A water cooler's cabinet, 315 wide, 380 deep and 350 mm high with its 2 mm lid, needs its rear wall and the side wall next to it; another wall piece closes the front and the far side. Air from a radiator 244 mm wide and 308 high must leave through the rear. Also there, measured from the cabinet's lower edge, go a hose grommet for a 32 mm hole, 80 up on the centre line, and two panel sockets for 24 mm holes, 40 toward that side wall at 52 and 110 up. It stands in a dusty workshop, and 20 are built a year.

Rear and side are one 2 mm DC01 sheet with a single bend, so the cabinet has only two upright seams. The rear stops 2 mm short at its free edge and butts inside the other piece's wall. At 348 mm high, the sheet leaves room for the lid.

The air leaves through 28 level slots, 125 × 8 mm, in two columns 260 mm wide over all, a little wider than the radiator. Together they open 276 cm², 60% of their field, and 5 mm bars between them keep the sheet stiff. Slots 8 mm high keep fingers from the fan.

The field begins 146 mm up, above the sockets, so warm air doesn't blow on the plugs, and hose and cables leave low down. Slots and holes are laser-cut in the flat sheet before bending.

The model, in FreeCAD:

```python
"""Cooler back. The cabinet's rear is drawn facing -Y, where cabinet_front() places its openings; z = 0 is the lower edge."""

import math
import FreeCAD as App
import Part
from FreeCAD import Vector

COOLER_SIZE = (315, 380, 350)
CABINET_T = 2
HOSE_HOLE = (0, 80)
INLET_HOLE = (40, 110)
INLET_D = 24
SIGNAL_HOLE = (40, 52)


def drill(at, d, depth):
    return Part.makeCylinder(d / 2, depth + 2, at - Vector(0, 1, 0), Vector(0, 1, 0))


def slot(at, length, width, depth):
    r = width / 2
    x = length / 2 - r
    a, b = at + Vector(-x, 0, -r), at + Vector(x, 0, -r)
    c, d = at + Vector(x, 0, r), at + Vector(-x, 0, r)
    wire = Part.Wire([
        Part.makeLine(a, b),
        Part.Arc(b, at + Vector(x + r, 0, 0), c).toShape(),
        Part.makeLine(c, d),
        Part.Arc(d, at + Vector(-x - r, 0, 0), a).toShape(),
    ])
    wire.translate(Vector(0, -1, 0))
    return Part.Face(wire).extrude(Vector(0, depth + 2, 0))


def cabinet_half(size):
    w, d, h = size
    t = CABINET_T
    r = 2  # the inside radius
    left, right, front, back = t - w / 2, w / 2, -d / 2, d / 2
    centre = Vector(right - t - r, front + t + r, 0)
    diagonal = Vector(math.sqrt(0.5), -math.sqrt(0.5), 0)

    p1 = Vector(left, front, 0)
    p2 = Vector(centre.x, front, 0)
    p3 = Vector(right, centre.y, 0)
    p4 = Vector(right, back, 0)
    p5 = Vector(right - t, back, 0)
    p6 = Vector(right - t, centre.y, 0)
    p7 = Vector(centre.x, front + t, 0)
    p8 = Vector(left, front + t, 0)
    section = Part.Wire([
        Part.makeLine(p1, p2),
        Part.Arc(p2, centre + diagonal * (r + t), p3).toShape(),
        Part.makeLine(p3, p4),
        Part.makeLine(p4, p5),
        Part.makeLine(p5, p6),
        Part.Arc(p6, centre + diagonal * r, p7).toShape(),
        Part.makeLine(p7, p8),
        Part.makeLine(p8, p1),
    ])
    return Part.Face(section).extrude(Vector(0, 0, h - t))


def cabinet_front(size, x, z):
    return Vector(x, -size[1] / 2, z)


def cabinet_back(size):
    holes = [drill(cabinet_front(size, *HOSE_HOLE), 32, CABINET_T)]
    holes += [drill(cabinet_front(size, *hole), INLET_D, CABINET_T) for hole in (INLET_HOLE, SIGNAL_HOLE)]
    return cabinet_half(size).cut(holes)


# the air's way out
slots = [
    slot(cabinet_front(COOLER_SIZE, (i - 0.5) * 135, 235 + (j - 6.5) * 13), 125, 8, CABINET_T)
    for i in range(2)
    for j in range(14)
]

result = cabinet_back(COOLER_SIZE).cut(slots)
Part.show(result)
```
